Design the air distributor that lies on the wrist of our therapy glove. One supply comes in, and five hand-operated cocks in a row pass it on to the digits. Only the tubes on the cocks hold it to the glove.

Put the origin at the distributor's centre, x along the row. The cocks stand at x = 0, ±21.7 and ±43.4 mm, pointing toward +y. Each has a 6.85 mm round root, 4 mm long, with a 0.5 mm flat on its +z side that sets it upright, and a 7.8 mm collar that seats at y = 7.6. The inlet enters from the other side at x = 0: a 6.85 mm root, 4 mm long, and a hexagon 12.8 mm over its corners that seats at y = -7.2. Two round closing plugs are available, 10.85 mm in diameter and 6 mm long.

Air is between -80 and +150 kPa, 5 litres a minute in all, through 2.2 mm passages in the cocks. Keep it under 125 mm long and 20 mm thick. We build 10,000 a year.

All five cocks should see the same pressure, so one gallery runs the whole length. At 8.4 mm its 55 mm² is almost three times the five 2.2 mm passages together.

The bar is moulded in ABS, 112 mm long and 17 mm round. A core from each end forms the gallery, which widens to 9.4 mm near the ends for draft. The open ends have 11 mm seats, 6 mm deep, for the cemented plugs.

Under the cock seats the wall is 3.0 to 3.4 mm. That is little depth for a thread in plastic, so the ports are plain 7 mm holes for cement. Air pushes a cock out with 0.15 × 38 = 6 N, on more than 60 mm² of joint. A flat in each port keeps its cock upright.

Sunk seats, 8.2 mm for the collars and 13.2 mm for the hexagon, give square shoulders on the round bar. Pressure itself asks little: 0.15 × 4.7 / 3.0 = 0.24 MPa in the wall.

The part in build123d (millimetres):

```python
"""Manifold bar."""

import math
from build123d import *

DRAFT = 1
CORE_DRAFT = 0.55
FACE_DRAFT = 3
LEAD_IN = 0.5
# Only the number of digits is used here: one cock for each
DIGITS = {
    "thumb": ((55.5, 7.5, 126), (-40, 24, -29), (("Thumb bellows", 32), ("Thumb bellows", 6))),
    "index": ((16, -7, 140.5), (3.5, -12, 13), (("Finger bellows", 11), ("Long bellows", 2), ("End bellows", 0))),
    "middle": ((-10, -5.5, 143.5), (11.5, -14, 7), (("Finger bellows", 2), ("Long bellows", -6), ("End bellows", 0))),
    "ring": ((-29, 1.5, 133.5), (18.5, -12.5, 13), (("Finger bellows", 13), ("Long bellows", -12), ("End bellows", 0))),
    "little": ((-53.5, 18.5, 131), (33.5, 0, 43), (("Finger bellows", 9), ("Long bellows", -1))),
}
BAR_L, BAR_D, BAR_EDGE, COCK_PITCH = 112, 17, 1, 21.7
BAR_BORE = 8.4
END_PLUG_L = 6
END_PLUG_D = 11
COCK_SEAT, COCK_SEAT_D, INLET_SEAT, INLET_SEAT_D = 7.6, 8.2, 7.2, 13.2  # flats for the cocks' collars and the inlet's hexagon
PORT_D = 7
STUB_L = 4
STUB_FLAT = 0.5
UP = (Align.CENTER, Align.CENTER, Align.MIN)


def taper(length, angle=CORE_DRAFT):
    return length * math.tan(math.radians(angle))


def turned(profile):
    """A half section of (radius, y), revolved about y."""
    with BuildPart() as part:
        with BuildSketch():
            Polygon(*profile, align=None)
        revolve(axis=Axis.Y)
    return part.part


def bar_bore(beyond=0):
    """The gallery of the manifold with the seats of its two plugs"""
    end, seat = BAR_L / 2 + beyond, BAR_L / 2 - END_PLUG_L
    half = [(BAR_BORE / 2 + taper(seat), seat), (END_PLUG_D / 2, seat), (END_PLUG_D / 2 + taper(end - seat), end), (0, end)]
    return turned([(BAR_BORE / 2, 0), *half, *((r, -y) for r, y in half[::-1])]).rotate(Axis.Z, 90)


def stub(seat, way, play=0, keyed=False):
    """A port of the bar or, with play, the stub that is cemented into it"""
    r, length = (PORT_D - play) / 2, STUB_L if play else seat
    with BuildPart() as part:
        with BuildSketch(Plane.XZ.offset(-way * seat)):
            Circle(r)
            if keyed:
                split(bisect_by=Plane.XZ.offset(STUB_FLAT - r), keep=Keep.TOP)
        extrude(amount=way * length, taper=DRAFT)
        if play:
            chamfer(part.faces().sort_by(Axis.Y)[0 if way > 0 else -1].edges(), LEAD_IN / 2)
    return part.part


gallery, cock_port, inlet_port = bar_bore(), stub(COCK_SEAT, 1, keyed=True), stub(INLET_SEAT, -1)
with BuildPart() as part:
    Cylinder(BAR_D / 2, BAR_L, rotation=(0, 90, 0))
    fillet(part.edges().filter_by(GeomType.CIRCLE), BAR_EDGE)
    add([gallery, inlet_port], mode=Mode.SUBTRACT)
    with Locations((0, -INLET_SEAT, 0)):
        Cone(INLET_SEAT_D / 2, INLET_SEAT_D / 2 + taper(BAR_D / 2, FACE_DRAFT), BAR_D / 2, rotation=(90, 0, 0), align=UP, mode=Mode.SUBTRACT)
    with GridLocations(COCK_PITCH, 0, len(DIGITS), 1):
        add(cock_port, mode=Mode.SUBTRACT)
        with Locations((0, COCK_SEAT, 0)):
            Cone(COCK_SEAT_D / 2, COCK_SEAT_D / 2 + taper(BAR_D / 2, FACE_DRAFT), BAR_D / 2, rotation=(-90, 0, 0), align=UP, mode=Mode.SUBTRACT)

result = part.part
```
